- Drives six 15 mm balls outwards to lock a robot's tool.
- Datum: body's front face; positions with the piston fully forward. Stroke 13 mm backwards.
- Balls: centres 12 mm in front, every 60° from 0°. They must stand at R48.3 with the piston forward and sink to R43.1 with it back. Worst load 7.7 kN on one ball.
- If the air fails, the balls' load must not drive the piston back far enough to free the tool.
- Ball holder: bore 83 mm, its rear face 26 mm behind the datum is the front stop. An O-ring in the bore, 11 mm behind the datum, seals on the piston's rod over the whole stroke.
- Cylinder: 106 mm, floor 54 mm behind; 6 to 10 bar on either side.
- Spring: 48 mm outside, standing 57 mm behind the datum, 62.5 mm long when forward, 330 to 540 N.
- Key pin: 6 mm at R35, 0°, from the floor to 32 mm behind the datum.
- Magnet 3 x 3 near the cylinder wall, 29 mm behind, at 315°.
- Yearly need: 400.

Ball contact stresses steel most below its surface, so I harden 100Cr6 right through instead of giving it a thin case. Head, rod and cam are one turned piece.

A 5.2 mm throw in a 13 mm stroke needs two slopes. Each groove starts at 60° to the axis for speed and ends at 14° for force. Between them about 1.2 mm leans back by up to 3°; there the balls' load no longer drives the piston back. A 2 mm radius rounds the edge that the balls ride over. The groove's radius is 7.94 mm against the ball's 7.5, which spreads the contact. The grooves run out at the front, so cutter and wheel can leave and the piston slides in past the balls.

The 68 mm hollow saves mass and houses the spring on a 50 mm seat. A 7 mm slot in its wall runs on the key pin and keeps the grooves under the balls. The head's groove squeezes a 3 mm O-ring by 13%.

The model, in FreeCAD:

```python
"""Piston. Head, rod and cam in one; it goes into the holder from behind, past the balls."""

import FreeCAD as App
import Part
from FreeCAD import Vector
from math import cos, radians, sin, sqrt, tan

CYLINDER_D, FLOOR_AT = 106, 54
LOWER_RIGHT = 315
BORE_D, LEAD, ROOT_R = 83, 0.8, 0.7  # chamfers that go in first, radii at shoulders
STOP_AT = 26
BALLS = 6
GLAND_W = 4
GLAND_H = 2.6
GLAND_R = 0.6
HEAD_RING_AT = 34.5
CAM_Z, DISH_D, DISH_DEPTH, DISH_R = 21, 65, 3.5, 3
STROKE, ROD_PLAY, HEAD_PLAY, HEAD_CHAMFER = 13, 0.08, 0.2, 2
HOLLOW_D, HOLLOW_Z, HOLLOW_R, SPRING_SEAT_D, SPRING_SEAT = 68, 2.5, 2, 50, 3
TRACK_R, TRACK_MOUTH = 15.875 / 2, 35  # ball tracks, a little wider than the balls
ENTRY_ANGLE, BACK_ANGLE, LAND_R, LAND_END, LOCK_ANGLE, BLEND = 60, 3, 39.8, 6.1, 14, 1
NOSE_R = 2  # between entry slope and land; the balls ride on it as they draw the tool in
KEY_XY = (35, 0)
KEY_L = 30
KEY_IN = 8
KEY_SLOT_W = 7
MAGNET_AT = 29.25
MAGNET_HOLE = 3.1
MAGNET_DEPTH = 3.3
HEAD_AT = FLOOR_AT - STROKE  # back of the piston
KEY_SLOT_DEPTH = KEY_L - KEY_IN + 1


def polar(r, angle):
    return Vector(r * cos(radians(angle)), r * sin(radians(angle)), 0)


def outline(corners):
    """A wire in the XZ plane through corners (r, z, radius); radius 0 keeps a corner sharp."""
    points = [Vector(r, 0, z) for r, z, _ in corners]
    edges = []
    start = points[0]
    for i in range(1, len(points) - 1):
        at, radius = points[i], corners[i][2]
        if radius:
            a = (points[i - 1] - at).normalize()
            b = (points[i + 1] - at).normalize()
            half = a.getAngle(b) / 2
            run = radius / tan(half)
            middle = at + (a + b).normalize() * (radius / sin(half) - radius)
            edges.append(Part.LineSegment(start, at + a * run).toShape())
            edges.append(Part.Arc(at + a * run, middle, at + b * run).toShape())
            start = at + b * run
        else:
            edges.append(Part.LineSegment(start, at).toShape())
            start = at
    edges.append(Part.LineSegment(start, points[-1]).toShape())
    return Part.Wire(edges)


def track_line():
    """Middle line of a ball track as (r, z): entry slope, safety land, locking slope.
    The land leans back, so that without air the balls' load holds the piston in."""
    angles = (ENTRY_ANGLE, -BACK_ANGLE, LOCK_ANGLE)
    entry, back, lock = (polar(1, a) for a in angles)  # square to each
    up_entry, up_land, up_lock = (polar(1, a + 90) for a in angles)
    second = Vector(LAND_R, CAM_Z - LAND_END, 0) + (back + lock) * (TRACK_R / (1 + back.dot(lock)))
    rise = ((Vector(TRACK_MOUTH, CAM_Z, 0) - second).dot(entry) + TRACK_R) / up_land.dot(entry)
    first = second + up_land * rise
    return [(v.x, v.y) for v in (first + up_entry * (1.5 * TRACK_R), first, second, second - up_lock * TRACK_R)]


rod, head = (BORE_D - ROD_PLAY) / 2, (CYLINDER_D - HEAD_PLAY) / 2

line = track_line()
path = outline([(r, z, radius) for (r, z), radius in zip(line, (0, TRACK_R + NOSE_R, BLEND, 0))])
start = Vector(line[0][0], 0, line[0][1])
inward = Vector(-cos(radians(ENTRY_ANGLE)), 0, -sin(radians(ENTRY_ANGLE)))
across = Vector(0, sqrt(TRACK_R**2 - BLEND**2), 0)
a, b = start + inward * BLEND - across, start + inward * BLEND + across
profile = Part.Wire([
    Part.Arc(a, start + inward * TRACK_R, b).toShape(),
    Part.LineSegment(b, a).toShape(),
])
track = path.makePipeShell([profile], True, False)

gland_root = CYLINDER_D / 2 - GLAND_H
section = outline([
    (0, HOLLOW_Z + SPRING_SEAT, 0),
    (SPRING_SEAT_D / 2, HOLLOW_Z + SPRING_SEAT, ROOT_R),
    (SPRING_SEAT_D / 2, HOLLOW_Z, 0),
    (HOLLOW_D / 2, HOLLOW_Z, HOLLOW_R),
    (HOLLOW_D / 2, -HEAD_AT, 0),
    (head - HEAD_CHAMFER, -HEAD_AT, 0),
    (head, -HEAD_AT + HEAD_CHAMFER, 0),
    (head, -HEAD_RING_AT - GLAND_W / 2, 0),
    (gland_root, -HEAD_RING_AT - GLAND_W / 2, GLAND_R),
    (gland_root, -HEAD_RING_AT + GLAND_W / 2, GLAND_R),
    (head, -HEAD_RING_AT + GLAND_W / 2, 0),
    (head, -STOP_AT, 0),
    (rod, -STOP_AT, ROOT_R),
    (rod, CAM_Z - LEAD, 0),
    (rod - LEAD, CAM_Z, 0),
    (DISH_D / 2, CAM_Z, DISH_R),
    (DISH_D / 2 - DISH_DEPTH, CAM_Z - DISH_DEPTH, DISH_R),
    (0, CAM_Z - DISH_DEPTH, 0),
    (0, HOLLOW_Z + SPRING_SEAT, 0),
])
piston = Part.Face(section).revolve(Vector(0, 0, 0), Vector(0, 0, 1), 360)

for i in range(BALLS):
    piston = piston.cut(track.rotated(Vector(0, 0, 0), Vector(0, 0, 1), i * 360 / BALLS))

# the key slot starts in the hollow and has a round outer end
x, w = KEY_XY[0], KEY_SLOT_W / 2
slot = Part.Wire([
    Part.makeLine(Vector(0, -w, -HEAD_AT), Vector(x, -w, -HEAD_AT)),
    Part.Arc(Vector(x, -w, -HEAD_AT), Vector(x + w, 0, -HEAD_AT), Vector(x, w, -HEAD_AT)).toShape(),
    Part.makeLine(Vector(x, w, -HEAD_AT), Vector(0, w, -HEAD_AT)),
    Part.makeLine(Vector(0, w, -HEAD_AT), Vector(0, -w, -HEAD_AT)),
])
piston = piston.cut(Part.Face(slot).extrude(Vector(0, 0, KEY_SLOT_DEPTH)))

magnet_at = polar(head, LOWER_RIGHT) - Vector(0, 0, MAGNET_AT)
piston = piston.cut(Part.makeCylinder(MAGNET_HOLE / 2, MAGNET_DEPTH, magnet_at, polar(-1, LOWER_RIGHT)))

result = piston
Part.show(result)
```
